- Job: shield the cables that leave the top of a press post and run forward to a junction box on the guard, so that they can't be snagged from the side.
- Datum: x forward from the press's centre, y outward from it, z up from the floor.
- Post: its front flange ends in an edge 12 wide, x 138 to 150, at y = 820, and its rear flange in a like edge, x -150 to -138; the post stops at z = 2,165.
- Behind the post, from x = -150 back: a cable trough, at one post in four. Stay clear of it.
- Cables, up to 9 thick: they run at y = 760, z = 2,215, from behind the post to x = 270, then drop to the box at x = 380. One more rises inside the post at x = 100, y = 782, and runs at z = 2,230 to x = 380, drawing in to y = 762.
- Cover at least x -100 to 450 and z 2,100 to 2,270.
- Guard rail below: top at z = 2,080, reaching y = 804. Stay clear of it.
- Deck: between the two presses people stand at z = 235, under the cheeks' front ends.
- Load: own weight and knocks. Indoors, dusty.
- 48 a year.

The cheek is fixed to the edges of both flanges, each 12 mm wide, of which only 75 mm lies beside it. So the cheek must be light.

I make it from 4 mm mild steel, cut by laser, folded once, welded to both flange edges and painted with the frame. It runs from x = -144 to 470, which puts its middle at 163, only 19 mm ahead of the front flange's centre. At about 4.3 kg the welds hardly feel its weight. The rear end stops halfway across its flange's edge, which leaves 6 mm for the weld and keeps clear of the cable trough.

A knock is another matter. A push of 200 N on the front end, 320 mm ahead of the front flange, bends the sheet with 64 N m. With a weld at that flange alone, its 75 mm would see about 320 MPa, and mild steel yields at 235. That is why the cheek reaches back to the rear flange and is welded there too. So its whole height carries the push, at 126 MPa even without the lip. The rear weld is 55 mm long, above a rounded corner, and 294 mm behind the front one. It holds the 64 N m with about 220 N, which is little for it.

It is 190 mm high, from z = 2,090 to 2,280, which leaves 10 mm over the guard rail. The top edge is long and free, so it is folded inward into a 40 mm lip. That stiffens the sheet against knocks and turns the raw edge away from hands. The lip ends at y = 784, so the cables at 760 stay open from above and can be laid in after painting. The one that rises at 782 reaches 2.5 mm under the lip, with 41 mm of height to slip in.

The lower edge is 1,855 mm above the deck, where a tall person's head can meet it, and a square, raw front corner would cut. So the lower corners are rounded to 20 mm. Both are, so that one cheek serves left and right. The front round begins at x = 450, and takes nothing from the cover.

After painting, a rubber edge strip is pushed on. It runs down the front end, round the corner and back along the lower edge to the post. It may stand 3 mm below the edge, which leaves 7 over the guard rail. A head can still knock against the cheek, but it meets rubber.

CAD program (build123d, mm):

```python
"""Top cheek, about the middle of its flat sheet: x forward, y up, z inward from its outer face.
The origin lies at x = 163, y = 824, z = 2,181 of the brief's datum.
A rubber edge strip goes on after painting: down the front end and back along the lower edge to the post."""

from math import cos, radians, sin
from build123d import *

CHEEK_BACK, CHEEK_FRONT, CHEEK_LOW, CHEEK_TOP, CHEEK_T, CHEEK_LIP, CHEEK_ROUND = -144, 470, 2090, 2280, 4, 40, 20
Z = Vector(0, 0, 1)
ON_FLOOR = (Align.CENTER, Align.CENTER, Align.MIN)


def rod(d, start, way, length, mode=Mode.ADD):
    """A round feature on the part in hand."""
    with Locations(Plane(start, z_dir=way)):
        Cylinder(d / 2, length, align=ON_FLOOR, mode=mode)


def drill(d, start, way, depth):
    rod(d, start, way, depth, Mode.SUBTRACT)


def shape(points, holes=()):
    """A sketch of straight sides, with holes (x, y, d)."""
    with BuildSketch() as sketch:
        with BuildLine():
            Polyline(*points, close=True)
        make_face()
        for x, y, d in holes:
            with Locations((x, y)):
                Circle(d / 2, mode=Mode.SUBTRACT)
    return sketch.sketch


def flange(a, b, t, r, leg, angle=90):
    """The section of a bend and its leg on the edge a to b of a sheet that lies on z = 0, with the sheet to the left of the edge."""
    along = (Vector(*b) - Vector(*a)).normalized()
    turn = radians(angle)
    arc = lambda radius, part: (radius * sin(turn * part), r + t - radius * cos(turn * part))
    tip = lambda radius: (arc(radius, 1)[0] + leg * cos(turn), arc(radius, 1)[1] + leg * sin(turn))
    with BuildSketch(Plane(a, x_dir=along.cross(Z), z_dir=-along)) as section:
        with BuildLine():
            ThreePointArc(arc(r + t, 0), arc(r + t, 0.5), arc(r + t, 1))
            Polyline(arc(r + t, 1), tip(r + t), tip(r), arc(r, 1))
            ThreePointArc(arc(r, 1), arc(r, 0.5), arc(r, 0))
            Line(arc(r, 0), arc(r + t, 0))
        make_face()
    return section.sketch


def rectangle(w, h):
    return [(-w / 2, -h / 2), (w / 2, -h / 2), (w / 2, h / 2), (-w / 2, h / 2)]


points = rectangle(CHEEK_FRONT - CHEEK_BACK, CHEEK_TOP - CHEEK_LOW - 2 * CHEEK_T)
t = CHEEK_T
r = CHEEK_T
heights = {2: CHEEK_LIP}
holes = ()

with BuildPart() as part:
    extrude(shape(points), amount=t, dir=Z)
    fillet(part.edges().filter_by(Axis.Z).group_by(Axis.Y)[0], CHEEK_ROUND)  # both lower corners, so that it serves left and right
    for k, height in heights.items():
        a, b = points[k], points[(k + 1) % len(points)]
        run = Vector(*b) - Vector(*a)
        extrude(flange(a, b, t, r, height - r - t), amount=run.length, dir=run.normalized())
    for hole in holes:
        drill(*hole)

result = part.part
```
